- Joins an outer rotor to its shaft, with 1.33 N m at peak and up to 2,160 rpm. Stations are mm behind the rear shaft bearing, whose inner ring is Ø7.6.
- Shaft: Ø4.99, with two flats 4 across from 0.3 to its end at 3.8.
- Steel yoke, 51.6 x 54, from -6.9 to 4.7; it needs centring and a stop.
- 28 magnets inside the yoke, 4.6 wide and 1.4 thick, from -6.9 to 3.6, to be spaced evenly.
- Fixed stator: core Ø48 to 2.1; winding between Ø31 and Ø46 to 3.7; post, Ø26 with an Ø11 bore, to 1.1.
- Encoder ring magnet 17 x 12 x 1.5, rear face at 5.3; sensor chips begin at 6.0.
- 1,500 a year.

Only 1.6 mm lies between the winding and the magnet's rear face, so the hub is a thin dish: a 1.2 mm web, 0.4 clear of the winding, with a rim outside and a boss inside.

A Ø9 nose reaches through the post's bore to the bearing and touches only its inner ring. The bore is broached 0.02 under the shaft's flats and arcs, for a press. If the flats alone carried the torque, their edges would bear about 280 MPa, the yield point of 6061-T6, so the hub is 7075-T6. Steel would only add inertia.

The rim centres the yoke on Ø51.56, and a lip of Ø53.6 stops it. The rim's front has 28 milled pockets, 4.7 wide, so the magnets space themselves without a jig. The encoder magnet lies in a recess 1.5 deep, turned in the hub. Six Ø11 windows lighten the web.

CAD program (build123d, mm):

```python
"""Rotor hub."""

from build123d import *

LEAD_IN = 0.3
SLIP = 0.04  # on the diameter of a pilot that goes in by hand
PRESS = 0.02  # on the diameter of a pressed seat
OUTPUT_FACE, INPUT_FACE = 9, 4
WASHER_T = 0.2
END_PLAY = 0.05  # at each side of a planet
RUNNING_GAP = 0.3
MAIN_W = 6
MAIN_Z = 2.5
SMALL_BORE = 5
SMALL_W = 4
JOURNAL_D = SMALL_BORE - 0.01  # g5: the bearings slide on
JOURNAL_SHOULDER_D = 7.4
SNAP_GROOVE_W = 0.9
SNAP_LAND = 0.6
MAIN_END_Z = MAIN_Z + MAIN_W
CARRIER_Z = MAIN_END_Z + SNAP_GROOVE_W + SNAP_LAND
OUTPUT_PLANET_Z = CARRIER_Z + WASHER_T + END_PLAY
BACK_PLATE_Z = OUTPUT_PLANET_Z + OUTPUT_FACE + END_PLAY + WASHER_T
PLATE_T = 2.5
FIRST_CARRIER_Z = BACK_PLATE_Z + PLATE_T + RUNNING_GAP
PIN_COLLAR_T = 0.5
INPUT_PLANET_Z = FIRST_CARRIER_Z + PLATE_T + PIN_COLLAR_T
RING_END_Z = INPUT_PLANET_Z + INPUT_FACE + 0.2
PARTITION_Z = RING_END_Z + 0.2
FLOOR_Z = PARTITION_Z + 1.5
POLES = 28
STATOR_D = 48
STACK = 9
END_TURN = 1.6
STATOR_Z = FLOOR_Z + 0.5 + END_TURN
AIR_GAP, MAGNET_T, MAGNET_W, MAGNET_LENGTH = 0.4, 1.4, 4.6, 10.5
MAGNET_POCKET_W = MAGNET_W + 0.1  # behind the stack, each magnet's end lies between two fingers of the hub's rim
YOKE_BORE = STATOR_D + 2 * (AIR_GAP + MAGNET_T)
HUB_RIM_Z = STATOR_Z + STACK + RUNNING_GAP
HUB_WEB_Z = STATOR_Z + STACK + END_TURN + 0.4
HUB_END_Z = HUB_WEB_Z + 1.2
HUB_LIP_T, HUB_LIP_D = 0.6, 53.6
HUB_RIM_D, HUB_BOSS_D, HUB_NOSE_D = STATOR_D + 1, 20, 9
HUB_WINDOWS, HUB_WINDOW_D, HUB_WINDOW_CIRCLE = 6, 11, 34
POST_GROOVE_Z = PARTITION_Z + SNAP_LAND
FRONT_BEARING_Z = POST_GROOVE_Z + SNAP_GROOVE_W
SPACER_T = 1
REAR_BEARING_Z = FRONT_BEARING_Z + SMALL_W + SPACER_T
HUB_Z = REAR_BEARING_Z + SMALL_W
SHAFT_FLATS = 4  # across the two flats that drive the sun shaft; the hub is pressed on flats and arcs alike, with compound
SENSE_T = 1.5
SENSE_Z = HUB_END_Z - SENSE_T
RING_MAGNET_D = 17


def level(z):
    return Plane.XY.offset(z)


def half_section(points):
    """(diameter, z) corners as a face to revolve."""
    with BuildSketch(Plane.XZ) as section:
        Polygon(*[(d / 2, z) for d, z in points], align=None)
    return section.sketch


def with_flats(d, across):
    """A round with two flats, toward +X and -X."""
    with BuildSketch() as shape:
        Circle(d / 2)
        Rectangle(across, d + 1, mode=Mode.INTERSECT)
    return shape.sketch


HUB_RIM_AT, HUB_POCKET_AT, HUB_WEB_AT, HUB_BORE_LENGTH, HUB_LENGTH = (z - HUB_Z for z in (HUB_RIM_Z, STATOR_Z + MAGNET_LENGTH, HUB_WEB_Z, SENSE_Z, HUB_END_Z))
HUB_SEAT_D, HUB_STOP_D = YOKE_BORE - SLIP, SMALL_BORE + 0.2
HUB_MOUTH = [(HUB_STOP_D + 2 * LEAD_IN, 0), (HUB_STOP_D, LEAD_IN)]
HUB_PROFILE = [
    (JOURNAL_SHOULDER_D, 0), (HUB_NOSE_D, (HUB_NOSE_D - JOURNAL_SHOULDER_D) / 2), (HUB_NOSE_D, HUB_RIM_AT), (HUB_SEAT_D - 2 * LEAD_IN, HUB_RIM_AT),
    (HUB_SEAT_D, HUB_RIM_AT + LEAD_IN), (HUB_SEAT_D, HUB_LENGTH - HUB_LIP_T), (HUB_LIP_D, HUB_LENGTH - HUB_LIP_T), (HUB_LIP_D, HUB_LENGTH)]
HUB_RECESS = [
    (RING_MAGNET_D + SLIP + 2 * LEAD_IN, HUB_LENGTH), (RING_MAGNET_D + SLIP, HUB_LENGTH - LEAD_IN), (RING_MAGNET_D + SLIP, HUB_BORE_LENGTH)]


def hub_bore():
    return with_flats(JOURNAL_D - PRESS, SHAFT_FLATS - PRESS)


with BuildPart() as hub:
    revolve(half_section([(0, LEAD_IN), *HUB_MOUTH[::-1], *HUB_PROFILE, *HUB_RECESS, (0, HUB_BORE_LENGTH)]), Axis.Z)
    with BuildSketch(level(HUB_RIM_AT)):  # room for the end turns
        Circle(HUB_RIM_D / 2)
        Circle(HUB_BOSS_D / 2, mode=Mode.SUBTRACT)
    extrude(amount=HUB_WEB_AT - HUB_RIM_AT, mode=Mode.SUBTRACT)
    with BuildSketch(level(HUB_RIM_AT)), PolarLocations(YOKE_BORE / 2, POLES):  # a pocket for each magnet
        Rectangle(4 * MAGNET_T, MAGNET_POCKET_W)
    extrude(amount=HUB_POCKET_AT - HUB_RIM_AT, mode=Mode.SUBTRACT)
    with PolarLocations(HUB_WINDOW_CIRCLE / 2, HUB_WINDOWS):
        Hole(HUB_WINDOW_D / 2)
    extrude(hub_bore(), HUB_LENGTH, mode=Mode.SUBTRACT)

result = hub.part
```
